A lift chain on a stacker's mast turns over a sheave, and this part is the fixed axle that the sheave runs on, standing out from one side of a 25 mm steel lug with a 25 mm hole. From the lug's face, the chain runs in a plane 50 mm out; the sheave fills the space from 31 to 69 mm and turns on a double-row bearing, 35 mm bore and 27 mm wide, centred on the chain. Both strands pull down with 8.7 kN each. Production takes 400 a year, and the bearing must be replaceable.

The two strands add up to 17.4 kN at 50 mm from the lug, so the root carries 870 N m. A plain 35 mm axle would see 207 MPa right at its weld. I make the root 50 mm thick, which brings that down to 71 MPa.

From there it steps down as the lever shortens. The 50 mm collar ends at 30 mm, 1 mm short of the turning sheave. A 42 mm shoulder stops the bearing's inner ring at 36.5 mm, and the 35 mm seat runs to 63.5 mm with 56 MPa at its root. A groove there takes a circlip, so the bearing comes off without cutting anything.

A 24.9 mm spigot, 15 mm long, centres it in the lug for welding. It is all round, so it is turned from bar, in S355 because it must weld well.

CAD program (CadQuery, mm):

```python
"""Sheave stub."""

import cadquery as cq

STUB_PILOT = 25
SHEAVE_STUB = dict(start=-15, outside=[(STUB_PILOT - 0.1, 0), (50, 30), (42, 36.5), (35, 63.5), (33, 65.1), (35, 68.5)])

steps = SHEAVE_STUB
edge = 0.5

# Steps of (diameter, end) as (radius, z) points
z = steps["start"]
profile = [(0, z)]
for d, end in steps["outside"]:
    profile += [(d / 2, z), (d / 2, end)]
    z = end
profile.append((0, z))

# Sharp edges to break, (diameter, z); the narrow groove stays sharp
sharp = [(STUB_PILOT - 0.1, -15), (50, 0), (50, 30), (42, 36.5), (35, 68.5)]


def is_sharp(e):
    return e.geomType() == "CIRCLE" and any(
        abs(2 * e.radius() - d) < 0.01 and abs(e.Center().z - z) < 0.01 for d, z in sharp
    )


result = (
    cq.Workplane("XZ")
    .polyline(profile)
    .close()
    .revolve(360, (0, 0), (0, 1))
    .edges()
    .filter(is_sharp)
    .chamfer(edge)
)
```
